Where the cord enters a power strip, a pull must go into the case and never reach the soldered wires.

- Cord: round PVC jacket, 9 mm across.
- Pull: 156 N outward along the cord; some push inward in handling.
- Measured inward from the case's end face, the end wall's inner side is at 2.5 mm, and fixed ribs stand at 6.35 mm.
- The wall's opening is 12 mm high, centred on the cord. It is open on one side until the second half of the case closes it, and narrows from 12.5 mm wide there to 12.1 mm at the closed side.
- Behind the wall there is room for 16.3 mm across the cord.
- Dry rooms.
- Quantity: 500,000 a year.

I mould the piece in PVC directly on the jacket, so the two bond and no clamp or screw is needed. It covers 5.8 mm of the cord. At 156 N the bond carries 156 / (π x 9 x 5.8), about 1 MPa of shear, which a pull test must confirm.

A 12 mm square neck fills the wall's opening and keeps the piece from turning. Behind it a 16 mm square flange, 3.4 mm thick, sits between wall and ribs. It overlaps the opening by about 2 mm all round, roughly 100 mm², so the pull presses on the wall with about 1.6 MPa. The ribs take a push the other way.

The sides taper by 1 degree from the middle, so the mould parts along the cord and the flange needs no slide. The long corners are rounded by 3 mm.

The model, in OpenSCAD:

```openscad
// Strain relief. Moulded on the jacket; its flange is trapped between the end wall and a rib of each shell

$fn = 96;

CORD_D = 9;
RELIEF_NECK = 12;
RELIEF_FLANGE = 16;
RELIEF_X = [0.4, 2.8, 6.2];

nose = RELIEF_X[0];
shoulder = RELIEF_X[1];
end = RELIEF_X[2];

draft = 1;
rounding = RELIEF_NECK / 4;
eps = 0.01;

// Section across the cord, widest at the parting plane
module section(width) {
    z = width / 2 - rounding;
    y = width / 2 - z * tan(draft) - rounding / cos(draft);

    hull() {
        polygon([[width / 2, 0], [0, width / 2], [-width / 2, 0], [0, -width / 2]]);
        for (sy = [-1, 1], sz = [-1, 1])
            translate([sy * y, sz * z])
                circle(r = rounding);
    }
}

// Side view along the cord, its ends drafted from the parting plane
module side(from, to, width) {
    z = width / 2 + eps;
    inset = z * tan(draft);

    polygon([
        [from, 0], [from + inset, -z], [to - inset, -z],
        [to, 0], [to - inset, z], [from + inset, z]
    ]);
}

// The upper half is rounded along the cord, the lower half mirrors it
module collar(from, to, width) {
    intersection() {
        translate([from - eps, 0, 0])
            rotate([90, 0, 90])
                linear_extrude(to - from + 2 * eps)
                    section(width);
        rotate([90, 0, 0])
            linear_extrude(width + 2 * eps, center = true)
                side(from, to, width);
    }
}

module flange() {
    collar(shoulder, end, RELIEF_FLANGE);
}

module neck() {
    collar(nose, shoulder + 1, RELIEF_NECK);
}

module bore() {
    rotate([0, 90, 0])
        cylinder(h = 4 * end, d = CORD_D, center = true);
}

module relief() {
    difference() {
        union() {
            flange();
            neck();
        }
        bore();
    }
}

relief();
```
